Please design the foot for a radio antenna mast on a field robot. The mast is a 28 mm round aluminium bar, 347 mm long, with a 760 mm whip on top. It must come out by hand for transport and go back without tools. The foot stands on the end of a 25 x 25 mm steel post and is welded there, 6 mm off the post's centre. A hand lever with an M8 stud, 20 mm long, is available to lock the mast. A branch may pull at the whip's tip with 50 N, about 1.1 m above the post. Vibration is constant, and there is dust and some rain. Five a year.

The mast has to slide in freely yet stand without rattling, so it gets a deep blind bore and one clamping screw.

The socket is turned from S235 bar, which welds well to the post, and painted. It is 60 mm high and 44 mm across. The bore is 28.3 mm, 0.3 over the mast, and 52 mm deep, nearly twice the mast's diameter. An 8 mm floor carries the mast and gives the weld solid metal. Without a drain, rain that runs down the mast could stand 22 mm deep, up to the lever's thread, and rust might then seize the mast. So a 5 mm hole leads out through the wall under the lever, its centre 10 mm above the socket's foot. It cuts 0.5 mm into the bore's floor, so no lip holds the water back, and the lever presses the mast away from it. So narrow a gap still keeps a little water by capillarity, so the mast's foot is greased before it goes in.

The M8 thread for the lever enters from the side at 34 mm, halfway up the bore, and presses the mast against the opposite wall. The 44 mm outside leaves a wall of almost 8 mm, so about six turns of thread hold.

A 50 N pull at the tip gives 56 N m at the foot. In the 25 mm post that is about 22 MPa, so the post sets no limit.

The model, in OpenSCAD:

```openscad
// Mast socket.

$fn = 96;

WHIP_MAST = 28;
MAST_SOCKET = 60;

diameter = 44;
edge = 0.5;
floor_height = 8;
eps = 0.1;


// A turned body with its outer corners chamfered.
module turn(d, h) {
    r = d / 2;
    rotate_extrude()
        polygon([
            [0, 0], [r - edge, 0], [r, edge],
            [r, h - edge], [r - edge, h], [0, h]
        ]);
}

// A hole from the axis out through the +x wall.
module cross_drill(d, z) {
    translate([0, 0, z])
        rotate([90, 0, 90])
            cylinder(d = d, h = 30);
}


difference() {
    turn(diameter, MAST_SOCKET);
    translate([0, 0, floor_height])
        cylinder(d = WHIP_MAST + 0.3, h = MAST_SOCKET - floor_height + eps);
    cross_drill(8, MAST_SOCKET / 2 + 4);
    cross_drill(5, 10);  // drain, 0.5 deep in the bore's floor
}
```
